Nine balls in a single-row bearing must be kept evenly spaced. They are already between the rings when the spacer goes in, so it comes as two equal halves that meet at the plane of the ball centres, one from each side.

- Balls: 7.938 mm, on a 38.5 mm circle, free to roll.
- Inner ring: 34.1 mm outside diameter.
- Outer ring: 43.6 mm bore.
- Seals: rubber from 5.3 mm either side of the plane.
- Speed: about 1,000 rpm, carried round by the balls; the load is only their push on the pockets.
- Greased, -15 to 90 °C.
- 400,000 halves a year, as cheaply as possible.

With so little load and such numbers, a pressed ribbon of DC01 strip, 0.76 mm thick, is enough. A ring is blanked and pressed into waves in two stages with an anneal between, then pierced.

It runs from 34.9 to 42.9 mm in diameter, which leaves 0.4 mm to the inner ring and 0.35 mm to the outer. Each pocket is part of a sphere 0.15 mm larger in radius than the ball, so the balls roll freely and carry the cage. The pockets reach 4.88 mm from the centre plane, 0.4 mm short of the seals.

Between pockets the strip lies flat against the other half. A 1.1 mm hole there takes a 1 mm rivet, and the 0.8 mm bends leave room for its 1.75 mm head with 0.35 mm to spare.

The part in CadQuery (millimetres):

```python
"""Cage half."""

import cadquery as cq

BALLS, BALL_D, PITCH_D = 9, 7.938, 38.5  # 5/16 in balls, for 14 kN dynamic and 7.85 kN static
CAGE_BORE, CAGE_W, CAGE_T, CAGE_BEND = 34.9, 4, 0.76, 0.8
POCKET_R = BALL_D / 2 + 0.15
RIVET_HOLE = 1.1


def domed_plate(height):
    """A thick disc whose top is the cage's waved surface, at a height through the strip."""
    domes = cq.Workplane("XY").polarArray(PITCH_D / 2, 0, 360, BALLS).sphere(POCKET_R + height)
    return (
        cq.Workplane("XY", origin=(0, 0, height))
        .circle(PITCH_D)
        .extrude(-2 * BALL_D)
        .union(domes)
        .faces("|Z")
        .edges(cq.selectors.RadiusNthSelector(0))
        .fillet(CAGE_BEND + CAGE_T - height)
    )


rivet_holes = (
    cq.Workplane("XY")
    .polarArray(PITCH_D / 2, 180 / BALLS, 360, BALLS)
    .circle(RIVET_HOLE / 2)
    .extrude(BALL_D)
)

cage = (
    cq.Workplane("XY")
    .circle(CAGE_BORE / 2 + CAGE_W)
    .circle(CAGE_BORE / 2)
    .extrude(BALL_D)
    .intersect(domed_plate(CAGE_T))
    .cut(domed_plate(0))
    .cut(rivet_holes)
)

result = cage
```
